Hold a 2.8 kg servo motor beside a hollow gear unit, parallel to it, and let the toothed belt between them be tensioned. Taking the gear's axis and end face as datum, the face has four M5 threads at ±22 × ±44 mm, and a belt pulley, Ø67.5 mm over its rim, stands 24 mm out of it with screw heads reaching Ø52 mm and a Ø27 mm cable harness through its middle; the motor's axis is nominally 69.85 mm away, its pilot is Ø70 mm, its four M6 screws lie on Ø90 mm, and its pulley is Ø58 mm. The belt pulls with about 160 N at peak torque, inside a closed housing, and 1,000 are needed a year.

Two legs stand on the gear's end face and carry a plate beyond the pulley, so the belt runs out between them. The bracket is milled from 6061-T6 in one piece, which keeps the motor's seat parallel to the legs' feet.

The legs are 13 mm wide and clear the pulley's rim by 3.7 mm on each side. At 36.7 mm overall, the plate's inner face lies 4.7 mm beyond the pulley. The plate is 8 mm thick, which gives the M6 screws 8 mm of thread.

The four M5 holes are slots with 3 mm of travel, so the whole bracket slides to set the belt. An eye of Ø57 mm clears the screw heads and passes the harness. The Ø70 mm pilot bore lets the bracket go over the motor with its pulley already fitted.

The part in CadQuery (millimetres):

```python
"""Motor bracket 32. z = 0 is the motor's seat; the legs stand on the gear, and slide to tension the belt."""

import math
import cadquery as cq

LEAD = 0.5  # lead-in chamfer
CLEAR = {5: 5.5}
HEAD = {4: 7}

# gear
DEPTH, OUT_Z, LENGTH = 32.5, 25, 65.5
IN_PCD, IN_M = 45, 4
MOUNT, MOUNT_M = (22, 44), 5

# servo
PILOT, PCD, M = 70, 90, 6

# stage
BELT_FACE = 17
CENTRES, GAP, PLATE, LEG, CORNER = 69.85, 4.7, 8, 13, 8
SLOT_TRAVEL = 3  # for tensioning


def sin(a):
    return math.sin(math.radians(a))


def cos(a):
    return math.cos(math.radians(a))


def belted(circles):
    """The outline that a band takes round circles (x, y, radius), given anticlockwise."""
    pairs = list(zip(circles, circles[1:] + circles[:1]))
    ways = [math.degrees(math.atan2(b[1] - a[1], b[0] - a[0]) - math.acos((a[2] - b[2]) / math.dist(a[:2], b[:2]))) for a, b in pairs]
    touch = lambda c, way: (c[0] + c[2] * cos(way), c[1] + c[2] * sin(way))
    outline = cq.Workplane("XY").moveTo(*touch(circles[0], ways[0]))
    for (a, b), way, then in zip(pairs, ways, ways[1:] + ways[:1]):
        outline = outline.lineTo(*touch(b, way)).threePointArc(touch(b, way + (then - way) % 360 / 2), touch(b, then))
    return outline.close()


def input_z():
    return OUT_Z + 1 - LENGTH


def plate_z():
    """Where the motor's flange lies under the gear's seat."""
    return input_z() - BELT_FACE - GAP - PLATE


def bracket_outline():
    (x, y), corner = MOUNT, PCD / 2 * cos(45)
    half = [(-x - SLOT_TRAVEL, -y, LEG / 2), (x + SLOT_TRAVEL, -y, LEG / 2), (CENTRES + corner, -corner, CORNER)]
    return belted([(0, 0, x + LEG + 2), *half, *[(a, -b, r) for a, b, r in reversed(half)]])


x, y = MOUNT
bracket_height = -DEPTH - plate_z()
bracket_eye = IN_PCD + HEAD[IN_M] + 5

bracket_plate = (
    bracket_outline()
    .extrude(PLATE)
    .cut(cq.Workplane("XY").circle(bracket_eye / 2).extrude(PLATE))
    .faces("<Z")
    .workplane(origin=(CENTRES, 0, 0))
    .cskHole(PILOT, PILOT + 2 * LEAD, 90)
    .faces("<Z")
    .workplane(origin=(CENTRES, 0, 0))
    .polarArray(PCD / 2, 45, 360, 4)
    .hole(M)
)
bracket_legs = (
    cq.Workplane("XY", origin=(0, 0, PLATE))
    .pushPoints([(0, -y), (0, y)])
    .slot2D(2 * (x + SLOT_TRAVEL) + LEG, LEG)
    .extrude(bracket_height - PLATE)
)
bracket_slots = (
    cq.Workplane("XY")
    .rarray(2 * x, 2 * y, 2, 2)
    .slot2D(SLOT_TRAVEL + CLEAR[MOUNT_M], CLEAR[MOUNT_M])
    .extrude(bracket_height)
)

bracket = bracket_plate.union(bracket_legs, clean=False).cut(bracket_slots, clean=False)

result = bracket
```
